- Makes the outer joint of a prosthetic thumb rigid. The thumb's two plastic segments are made for a moving joint, and here they must stay in line.
- Datum: the joint axis, along y; x toward the tip, z toward the pad.
- Pins across the inner segment: 3.03 mm at the origin, 1 mm at (3.6, -2.9), 1.5 mm at (-6.6, 5.5). Across the outer segment: 2.5 mm at (8.6, 0.5).
- Room: a slot 4 mm wide in the inner segment from x = -3.7, reaching back to x = -9.5 only where z is above 1. Behind x = -5.3 the thumb's motor lies under it and reaches up to z = 3.5. In the outer segment, beyond x = 5.8, it is 3.2 mm wide.
- Load: 17.6 N on the pad, 28 mm from the joint.
- Needed: 250 a year.

All four pins already cross the slot, so a flat plate that fits over them locks the joint without new holes in the plastic.

The narrower slot is 3.2 mm, so I use 3 mm sheet. It is 6061-T6, laser-cut, with the pin holes drilled in a jig for position. The holes are 0.05 to 0.07 mm over the pins, so the pins slide in at assembly with little play left in the joint.

The pad load gives 17.6 × 28 = 493 Nmm. The 2.5 mm pin, 8.6 mm from the joint, carries 57 N, or 57 / (2.5 × 3) = 7.6 MPa on the plate. Even if the 1.5 mm pin takes the whole reaction, it presses with about 13 MPa.

The outline follows the room: a body round the joint, and an arm on the pad side that reaches back to the 1.5 mm pin. Corners have a 1 mm radius.

CAD program (CadQuery, mm):

```python
"""Thumb lock. Fits over the four pins at the thumb's outer joint and keeps it straight. In a moving joint the 1.5 mm pin carries a roller, and the 1 mm pin the hook of a spring."""

import cadquery as cq

NEAR_ROLLER = (-6.6, 5.5)
NEAR_HOOK = (3.6, -2.9)
AXLE_D = 1.5
HOOK_PIN_D = 1
DRILL_STEP = 0.05
JOINT_PIN_D = 3
GUIDE_PIN, GUIDE_PIN_D = (8.6, 0.5), 2.5
LOCK, LOCK_R, LOCK_T = [(-3.3, 3.9), (-3.3, -4), (-0.5, -6.9), (11.1, -6.4), (11.1, 3.2), (-0.5, 5.6), (-5.4, 7.4), (-8.5, 7.4), (-8.5, 3.9)], 1, 3


def across(place, d, width=18):
    """A hole right through, along y, at place (x, z)."""
    return cq.Workplane("XZ").moveTo(*place).circle(d / 2).extrude(width / 2, both=True)


LOCK_HOLES = [across((0, 0), JOINT_PIN_D + 0.1, 5), *[across(p, d + DRILL_STEP, 5) for p, d in ((NEAR_HOOK, HOOK_PIN_D), (NEAR_ROLLER, AXLE_D), (GUIDE_PIN, GUIDE_PIN_D))]]


lock = (
    cq.Workplane("XZ")
    .polyline(LOCK)
    .close()
    .extrude(LOCK_T / 2, both=True)
    .edges("|Y")
    .fillet(LOCK_R)
)
for h in LOCK_HOLES:
    lock = lock.cut(h)

result = lock
```
